- Cover of the left front lamp on a floor scrubber; people should see an even glow and no separate LEDs.
- Seat: a flat in a recess with one straight long side, 226 mm, and a bowed one opposite, 55 mm away at the most. The recess's foot is rounded to 5 mm.
- Datum: u across from the seat's origin toward the straight side, at u 22.5; v along it, from −114.5 to 111.
- A rubber gasket lies on the seat, 2.5 mm thick, and 2 mm where it is squeezed.
- Two M4 × 16 button-head screws at (8, −98) and (8, 86), into threads in the seat.
- LED strips on the gasket: u −11 to 1, v −62 to 46, 3 mm high, with seven LEDs in a row, 16 mm apart.
- Knocks from trolleys; splashes. 200 a year.

Trolleys decide the material: polycarbonate takes knocks that crack acrylic. An opal grade spreads the light.

The lens is a shallow cap, 212 × 42 mm and 7 mm high, which keeps 5.5 mm clear of the recess's rounded foot all round. The wall is 2.2 mm, so there is 4.8 mm of room inside. Nothing squeezes the gasket under the LEDs, so it takes 0.5 mm of that and leaves 4.3 mm: 1.3 mm over strips of 3 mm.

That is too little for an even glow. LEDs 16 mm apart blend only when the diffuser stands about as far off, so the strips would show as seven spots, and the lens's ends, 46 and 58 mm past them, would stay dark. The lamp's designer is therefore asked for an edge-lit panel in their place, which spreads its light before it reaches the lens: 175 mm long, 36 mm wide and 4 mm thick at most, bowed like the lens, with its LEDs covered. It lies between the two posts, 0.5 mm clear of them and of the walls, and 0.3 mm under the lens's face.

The panel can't pass the post at v 86, which stands 1 mm from the bowed wall and 1.6 mm from the straight one. So the lens's ends, at least 23 mm there and 14.5 mm at the other post, get only stray light and stay dimmer than the rest. Seat and screws are given, so the lead engineer has to choose: dim ends round the screws, or a seat and a lens that end closer to them. The mould isn't ordered until that choice is made and the panel is agreed.

Tightened on a hollow cap, the screws would dish its face. An 8 mm post round each carries the clamping straight down to the gasket. With 7 mm of lens and 2 mm of gasket, 7 mm of each screw is left for the thread.

Posts, thin wall and bowed outline come out of one small injection mould, which a formed sheet couldn't match. Its sides have 1.4° of draft, and the outer edge is rounded to 2 mm.

The model, in build123d:

```python
"""Left lens. x is u and y is v; z = 0 lies on the squeezed gasket, 2 mm above the seat."""

import math
from build123d import *

DOWN = (0, 0, -1)
CLEAR = {3: 3.4, 4: 4.5, 5: 5.5, 6: 6.6, 8: 9, 10: 11}  # ISO 273


def on(plane, points, z=0, flip=False):
    """Places at points of a plane."""
    return [Location(plane) * Pos(u, v, z) * Rot(180 * flip, 0, 0) for u, v in points]


LAMP = [(16, -108, 4), (16, 116, 4), (-26, 40, 250), (-26, -72, 110), (4, -108, 4)]
LAMP_SCREWS = [(8, -98), (8, 86)]
LENS_H = 7  # leaves 4.3 over the gasket, for a light panel of 4
DRAFT = math.tan(math.radians(0.7))


def rod(d, start, way, length):
    return Solid.make_cylinder(d / 2, length, Plane(tuple(start), z_dir=tuple(way)))


def cut(*solids):
    add(list(solids), mode=Mode.SUBTRACT)


def drill(places, d, depth, above=0):
    cut(*[rod(d, (0, 0, above), DOWN, depth + above).moved(place) for place in places])


def outline(corners, grow=0, plane=Plane.XY):
    """A face from anticlockwise corners (u, v, radius), offset outward by grow."""
    points, ends = [Vector(c[0], c[1]) for c in corners], []
    for k, (point, corner) in enumerate(zip(points, corners)):
        a, b = (point - points[k - 1]).normalized(), (points[(k + 1) % len(points)] - point).normalized()
        turn = math.atan2(a.cross(b).Z, a.dot(b))
        out = Vector(a.Y + b.Y, -a.X - b.X).normalized()
        point, r = point + out * (grow / math.cos(turn / 2)), corner[2] if len(corner) > 2 else 0
        r = max(r + grow * math.copysign(1, turn), 0) if r else 0
        leg = r * math.tan(abs(turn) / 2)
        ends.append((point - a * leg, point - out * math.copysign(r / math.cos(turn / 2) - r, turn), point + b * leg, r))
    edges = []
    for (start, middle, end, r), following in zip(ends, ends[1:] + ends[:1]):
        edges += [Edge.make_three_point_arc(start, middle, end)] if r > 0.01 else []
        edges += [Edge.make_line(end, following[0])] if (following[0] - end).length > 1e-6 else []
    return Face(Wire(edges)).moved(Location(plane))


def tapered(corners, z0, z1, grow=0, plane=Plane.XY, draft=DRAFT):
    """A prism that narrows from z0 to z1."""
    return ruled(outline(corners, grow, plane.offset(z0)), outline(corners, grow - draft * abs(z1 - z0), plane.offset(z1)))


def cone(d, z0, z1, draft=DRAFT):
    """A pin or boss about Z that narrows from z0 to z1."""
    return Solid.make_cone(d / 2, d / 2 - draft * abs(z1 - z0), abs(z1 - z0), Plane((0, 0, z0), z_dir=(0, 0, z1 - z0)))


def ruled(*faces):
    return Solid.make_loft([face.outer_wire() for face in faces], ruled=True)


def lamp_outline(side):
    """The lens as its seat sees it."""
    return LAMP if side < 0 else [(u, -v, r) for u, v, r in LAMP[::-1]]


LENS_T = 2.2


def lens_skin(side, w):
    solid = tapered(lamp_outline(side), -w, LENS_H - w, -w, draft=2 * DRAFT)
    return solid if w else solid.fillet(2, solid.faces().sort_by(Axis.Z)[-1].edges())


def lens_holes(side):
    return on(Plane.XY, [(u, -side * v) for u, v in LAMP_SCREWS])


side = -1

with BuildPart() as part:
    add(lens_skin(side, 0))
    cut(lens_skin(side, LENS_T))
    add([cone(8, LENS_H - LENS_T, 0).moved(place) for place in lens_holes(side)])
    drill(lens_holes(side), CLEAR[4], 0, LENS_H)

result = part.part
```
